- Needed: the fixed core of a drone's lift motor, carrying stator and rotor bearings.
- Datum: the mounting face, z away from it.
- Mount: a 42 mm register, 2.2 mm deep, and four M5 threads on a 56 mm circle. Its face is a 96 mm disc with two flats, 76 mm apart; the stator's leads pass beside one of them.
- Stator: 74 mm bore, 33 mm long, lower end at z = 12. Its leads leave toward the mount in a 10 mm sleeve, 45 mm from the axis.
- Bearings: two 6805 (25 × 37 × 7 mm), at z = 7 to 14 and 38 to 45.
- The magnet yoke, 108 mm inside, turns round the stator; its lower edge is at z = 10.
- Loads: 205 N along the axis in either direction, 15 N m on the stator.
- Cooling air is drawn through from the mount's side, with dust and spray in it.
- 40,000 a year.

Bearings and stator must be concentric, or the air gap varies. So I cast the shape in A380 and turn both bearing seats and the stator's seat in one chucking.

A central tower holds the bearings in 36.98 mm seats. Between them the bore steps down to 34 mm, and these two shoulders take thrust in either direction.

Round the tower stands a thin carrier, turned to 73.94 mm. The stator is bonded on it over 24 mm and rests on a shoulder at z = 12. The 15 N m pull as 405 N on about 5,600 mm² of bond, or 0.07 MPa.

The flange is 3 mm thick and turned to 107.4 mm. Eight holes of about 11.5 mm are cored in it with 3° draft, so they need no drilling. The two beside the mount's flats are open to the air, and one of these also passes the lead sleeve. The mount largely covers the other six, so much of the air has to enter through the 3 mm gap under the yoke.

The model, in CadQuery:

```python
"""Motor base. The mounting face lies at z = 48 here, so heights are 48 mm more than in the brief."""

import cadquery as cq

CLEAR = {2.5: 2.9, 3: 3.4, 4: 4.5, 5: 5.5, 6: 6.6, 8: 9}  # ISO 273 medium
MOUNT_HALF = 48
STOCK = 0.6  # left on cast faces that are machined
MOTOR_BOLT_R, SPIGOT_D, SPIGOT_H = 28, 42, 2
STATOR_BORE = 74
STATOR_Z = 60
BEARING_D = 37
BEARING_W = 7
BEARING_Z = (55, 86)
BEARING_SEAT = BEARING_D - 0.02  # N7
BASE_R, BASE_TOP, TOWER_TOP, TOWER_BORE, CARRIER_TOP = 54, 51, 93, 34, 84
VENT_R = 45
VENT_D = 11.5


def turned(profile):
    """Revolves a profile of (radius, height) about the z axis."""
    return cq.Workplane("XZ").polyline(profile).close().revolve(360, (0, 0, 0), (0, 1, 0))


def sleeve(z, d, bore, height):
    return cq.Workplane("XY", origin=(0, 0, z)).circle(d / 2).circle(bore / 2).extrude(height)


def base_casting():
    """Flange, stator carrier and bearing tower."""
    foot, seat, carrier = MOUNT_HALF - STOCK, BEARING_D / 2 - 0.4, STATOR_BORE / 2 + 0.3
    low, high = BEARING_Z[0] + BEARING_W - STOCK, BEARING_Z[1] + STOCK
    body = turned([
        (seat, foot - SPIGOT_H), (SPIGOT_D / 2 + 0.4, foot - SPIGOT_H), (SPIGOT_D / 2 + 0.6, foot),
        (BASE_R + 0.2, foot), (BASE_R - 0.1, 55), (BASE_R - 2, 55), (BASE_R - 2.3, BASE_TOP),
        (carrier + 1.4, BASE_TOP), (carrier + 1.1, STATOR_Z + STOCK), (carrier + 0.5, STATOR_Z + STOCK),
        (carrier, CARRIER_TOP), (35.4, CARRIER_TOP), (34.4, BASE_TOP),
        (21.8, BASE_TOP), (21, TOWER_TOP), (seat, TOWER_TOP), (seat - 0.3, high),
        (16.7, high), (16, low), (seat - 0.5, low),
    ])
    vents = (
        cq.Workplane("XY", origin=(0, 0, foot))
        .polarArray(VENT_R, 0, 360, 8)
        .circle((VENT_D + 0.4) / 2)
        .extrude(BASE_TOP - foot, taper=3)
    )
    return body.cut(vents)


foot, seat, low = MOUNT_HALF - SPIGOT_H, BEARING_SEAT / 2, BEARING_Z[0] + BEARING_W
machined = turned([
    (0, 40), (60, 40), (60, MOUNT_HALF), (SPIGOT_D / 2 - 0.03, MOUNT_HALF),
    (SPIGOT_D / 2 - 0.03, foot + 0.4), (SPIGOT_D / 2 - 0.43, foot), (seat, foot), (seat, low),
    (TOWER_BORE / 2, low), (TOWER_BORE / 2, BEARING_Z[1]), (seat, BEARING_Z[1]),
    (seat, TOWER_TOP - 0.4), (seat + 0.9, TOWER_TOP + 0.5), (0, TOWER_TOP + 0.5),
])
motor_bolts = (
    cq.Workplane("XY", origin=(0, 0, BASE_TOP))
    .polarArray(MOTOR_BOLT_R, 45, 360, 4)
    .circle(CLEAR[5] / 2)
    .extrude(-4)
)

result = (
    base_casting()
    .cut(machined)
    .cut(sleeve(foot, 120, 2 * BASE_R - 0.6, 9.5))
    .cut(sleeve(STATOR_Z, 90, STATOR_BORE - 0.06, 30))
    .cut(motor_bolts)
)
```
